Three of these posts carry the thin cover of a racing quadcopter, which comes off for most repairs. All heights are from the post's foot, which stands on flat plastic: one post on the roof, the other two on the ends of moulded pillars, 8.2 mm across.

- An M3 screw comes up through the plastic on the post's axis and reaches 4.2 mm into the post.
- The cover is a 0.8 mm sheet with a 6.6 mm hole. Its underside must rest at 5.9 mm.
- A bought spring clip of 1 mm wire, made for a 6 mm post, holds the sheet down. Its straight leg crosses the post's axis at 7.35 mm.
- Air lifts the cover with about 3 N a post; crashes add sideways knocks.
- The cover is dropped on by feel, often in a hurry.
- 6,000 a year.

The thread is the critical feature: it must hold in a short post through many knocks. Aluminium 6061-T6 takes an M3 thread directly, with no insert, and a small round part like this is turned from bar. It is anodised against wear from the clip.

A 9 mm base ends in a shoulder at 5.9 mm, wider than the sheet's 6.6 mm hole, so the cover rests there. Above it the post is 6 mm, to suit the clip. The top at 12 mm is rounded by 2.5 mm, which leads the hole on.

The clip's hole is 1.3 mm, for easy entry of a 1 mm wire, and its centre is at 7.5 mm, so that the wire lies at 7.35 mm when it rests on the hole's lower side. This limits the thread from below: the thread runs 5.1 mm deep and its drilling ends at 6.0 mm, so 0.85 mm of metal stays under the cross hole. That takes a flat-bottomed drill, as the point of a common 2.5 mm drill would go 0.75 mm deeper and leave 0.1 mm. The 0.9 mm beyond the thread has room only for a bottoming tap with a lead of 1.5 threads, 0.75 mm. The screw's 4.2 mm fits within the thread.

The part in CadQuery (millimetres):

```python
"""Canopy post."""

import cadquery as cq

ROOF_Z = 46.8
SKIN = 0.8
DECK_Z = 53.5
POST_D = 6
POST_BASE_D = 9
POST_TOP = 58.8
POST_THREAD = 5.1
CLIP_HOLE = 1.3
POST_SHOULDER = DECK_Z - SKIN - ROOF_Z
POST_DRILL = POST_THREAD + 0.9
POST_DOME = 2.5
CLIP_Z = DECK_Z + 0.8

height = POST_TOP - ROOF_Z
post = (
    cq.Workplane("XZ")
    .moveTo(1.5, 0)
    .lineTo(POST_BASE_D / 2, 0)
    .lineTo(POST_BASE_D / 2, POST_SHOULDER)
    .lineTo(POST_D / 2, POST_SHOULDER)
    .lineTo(POST_D / 2, height - POST_DOME)
    .tangentArcPoint((POST_D / 2 - POST_DOME, height), relative=False)
    .lineTo(0, height)
    .lineTo(0, POST_DRILL)
    .lineTo(1.25, POST_DRILL)
    .lineTo(1.25, POST_THREAD)
    .lineTo(1.5, POST_THREAD)
    .close()
    .revolve(360, (0, 0), (0, 1))
)
clip_hole = (
    cq.Workplane("YZ", origin=(0, 0, CLIP_Z - ROOF_Z))
    .circle(CLIP_HOLE / 2)
    .extrude(POST_BASE_D / 2, both=True)
)

result = post.cut(clip_hole)
```
